- Seals a plastic cover against the rear face of a motor frame, to IP55.
- Frame outline: a 60 mm square about the axis, with flats 38 mm wide at top and bottom and 34 mm at the sides. From the flats' ends the outline runs in to a groove at each corner, whose lines meet 20.8 mm across and 21.6 mm up; groove radius 3 mm; the flats' ends are rounded to 0.8 mm.
- Cover rim: the same outline 0.4 mm further out, with a 1.8 mm wall.
- Stops inside the cover hold its rim 1.2 mm off the frame when four screws are tight.
- The gasket must stay on the cover while that is held in one hand and its wires are plugged in.
- Frame up to 112 °C, water jets, dust. 3,000 a year.

The stops fix the gap at 1.2 mm, so I choose the free thickness: 1.5 mm gives 20% squeeze, whatever the screws' torque.

EPDM stands 112 °C and water. The outline has four hollow corners, so a cut cord would lift there. A ring moulded to shape follows them.

The flat part starts at the inner face of the cover's wall and runs 2.6 mm outward, past the rim. A lip 0.8 mm wide and 0.8 mm high then wraps the rim's outside. It centres the gasket on the cover and stops it from slipping inward; outward, friction under the squeeze holds it. But the lip has the rim's own size, 60.8 mm across the flats, so it has no grip, and by itself it would let the gasket drop off while the wires are plugged in. So I fix it with four dots of cyanoacrylate between the lip and the rim's outside, one on each flat. The ring's 988 mm³ weigh about 1.2 g, or 0.012 N; a dot 2 mm long on the 0.8 mm lip holds 0.8 N even at 0.5 N/mm². The dots cure before the cover comes to the motor, so that their vapour can't fog what it covers. Once the screws are tight the squeeze holds the ring, and the glue needn't last at 112 °C. The lip makes the ring 62.4 mm across its flats.

On the frame the seal is 1.4 mm wide, from the wall's inner face to the frame's edge. That is narrow, but it runs unbroken, since the lip sits on the cover's side and the face toward the frame is plain.

The part in FreeCAD (millimetres):

```python
"""Cover gasket. Drawn at its free thickness; its lip wraps the cover's rim."""

import math

import FreeCAD as App
import Part
from FreeCAD import Vector

SQUARE = 60  # 60 mm servo frame
TOP_FLAT, SIDE_FLAT = 38, 34
GROOVE_ROOT, GROOVE_R, RIDGE_R = (20.8, 21.6), 3, 0.8
COVER_GROW = 0.4
COVER_WALL = 1.8
GASKET_T = 1.5
GASKET_GROW = 1.2
GASKET_LIP = 0.8


def motor_section(grow=0.0, z=0.0):
    """The motor's grooved square, grown all round."""
    corner = [(SQUARE / 2, SIDE_FLAT / 2), GROOVE_ROOT, (TOP_FLAT / 2, SQUARE / 2)]
    half = corner + [(-x, y) for x, y in corner[::-1]]
    points = [Vector(x, y, z) for x, y in half + [(-x, -y) for x, y in half]]
    count = len(points)

    # each side moves out by grow, and the corners stay sharp
    normals = []
    for i in range(count):
        side = points[(i + 1) % count] - points[i]
        normals.append(Vector(side.y, -side.x, 0).normalize())
    grown = []
    for i in range(count):
        before, after = normals[i - 1], normals[i]
        grown.append(points[i] + (before + after) * (grow / (1 + before.dot(after))))

    # round the corners: the middle one of every three is a groove root
    arcs = []
    for i in range(count):
        p = grown[i]
        radius = GROOVE_R - grow if i % 3 == 1 else max(RIDGE_R + grow, 0.5)
        u = (grown[i - 1] - p).normalize()
        v = (grown[(i + 1) % count] - p).normalize()
        angle = u.getAngle(v) / 2
        reach = radius / math.tan(angle)
        middle = p + (u + v).normalize() * (radius / math.sin(angle) - radius)
        arcs.append((p + u * reach, middle, p + v * reach))

    edges = []
    for i in range(count):
        start, middle, end = arcs[i]
        edges.append(Part.Arc(start, middle, end).toShape())
        edges.append(Part.LineSegment(end, arcs[(i + 1) % count][0]).toShape())
    return Part.Face(Part.Wire(edges))


gasket = motor_section(GASKET_GROW).extrude(Vector(0, 0, -GASKET_T - GASKET_LIP))
gasket = gasket.cut(motor_section(COVER_GROW - COVER_WALL).extrude(Vector(0, 0, -GASKET_T)))
# the lip has the rim's own size: four dots of cyanoacrylate, one on each flat, hold it there
gasket = gasket.cut(motor_section(COVER_GROW, -GASKET_T).extrude(Vector(0, 0, -GASKET_LIP)))

result = gasket.removeSplitter()
Part.show(result)
```
